Where the stem of each 400 V bushing leaves the top of its porcelain, a seal must keep the transformer's mineral oil in at up to 0.35 bar and 95 °C, and keep damp out down to −25 °C. The stem is 30 mm in diameter and passes through a 33 mm hole in the porcelain's flat top; a metal cap is tightened down once until it stands 4 mm above that top, and its rim, 54 mm inside and 3 mm deep, surrounds the seal. A station has four such bushings, so 1,200 seals are needed a year.

The seal sits still between flat faces, so a flat ring is enough. I die-cut it from 5 mm nitrile rubber (NBR), which withstands mineral oil.

- **Thickness:** 5 mm pressed to 4 mm is a 20% squeeze.
- **Bore:** 29.2 mm is stretched onto the 30 mm stem, so the ring also grips the stem and stays centred while the cap goes on.
- **Outside:** 50 mm covers 8.5 mm of porcelain all round the 33 mm hole. Rubber keeps its volume, so the squeezed ring spreads to √(30² + 1.25 × (50² − 29.2²)) = 54 mm and just fills the cap's rim. A ring cut at 54 mm would have to escape through the 1 mm gap under that rim.

The model, in OpenSCAD:

```openscad
// LV stem seal.

$fn = 96;

eps = 0.01;
FREE_SEAL = [[2, 2.5], [3, 4], [4, 5], [6, 8]];  // a seal's gap, and the thickness that is squeezed into it
LV_STEM = 30;
STEM_SEAL = 4;

module make_ring(bore, outside, thickness) {
    difference() {
        cylinder(d = outside, h = thickness);
        translate([0, 0, -eps])
            cylinder(d = bore, h = thickness + 2 * eps);
    }
}

make_ring(LV_STEM - 0.8, 50, lookup(STEM_SEAL, FREE_SEAL));
```
